At each press stroke, 5 mm pilots in the upper half of a stamping die pass through holes in the strip and pull it into position. Below the strip each pilot needs a hard, close hole to enter, and that is this bush.

It sits in a plain 22 mm bore through a die plate 45 mm thick, which lies on a backing plate with an 8 mm hole on the same axis. Nothing may stand above the plate's face, as strip slides over it. Beside the bore is a flanged M6 screw, 16 mm from the bush's axis. Its flange is 13.6 mm across and its underside lies 6 mm below the face. A worn bush must come out upwards with the plate in place.

The side load is small: the strip over the whole die weighs about 48 N (2.09 m x 605 mm x 0.5 mm of steel). Oil and fine chips are present. There are 18 in a tool, 72 a year.

To come out from above, the bush must slide in rather than be pressed. Its outside is 21.96 mm, 0.04 mm under the bore. At 39 mm from the bottom it steps in to 18 mm, and the screw's flange bears on that step, overlapping it by about 1.8 mm. One screw then frees the bush.

The bore is 5.3 mm, which gives a 5 mm pilot 0.15 mm a side to enter without rubbing hard, yet supports the strip close around it. Only the top 3 mm has this size. Below, the bore is 6 mm, so chips that get in fall on through the 8 mm hole instead of packing under the pilot.

The length is 44.8 mm, 0.2 mm less than the plate, so the top cannot catch the strip. A tapered lead-in at the foot eases fitting.

The bush is turned from O1 tool steel, hardened to 60 HRC against wear by the pilots, and ground inside and out.

The model, in CadQuery:

```python
"""Pilot bush."""

import cadquery as cq

PLAY = 0.04  # running and slip fits, on the diameter
DIE_T = 45
BUSH_H = DIE_T - 0.2
LAND = 3
RELIEF_D = 6
PILOT_BUSH_D = 22
PILOT_BORE = 5.3
KEEPER_STEP = 2
KEEPER_DEPTH = 6


def turned(*profile):
    """A piece revolved about z from the corners (diameter, z) of its section."""
    return (
        cq.Workplane("XZ")
        .polyline([(d / 2, z) for d, z in profile])
        .close()
        .revolve(360, (0, 0, 0), (0, 1, 0))
    )


def lead_in(d):
    """The corners of a 15 degree lead-in at z = 0."""
    return [(d - 1.6, 0), (d, 3)]


def passage(bore, top):
    """The inside of the bush: land and relief."""
    return [(bore, top), (bore, top - LAND), (RELIEF_D, top - LAND), (RELIEF_D, 0)]


def kept(d):
    """The outside of a slip-fit bush, with the step that its keeper screw bears on."""
    step, neck = DIE_T - KEEPER_DEPTH, d - 2 * KEEPER_STEP
    return [*lead_in(d - PLAY), (d - PLAY, step), (neck, step), (neck, BUSH_H)]


result = turned(*kept(PILOT_BUSH_D), *passage(PILOT_BORE, BUSH_H))
```
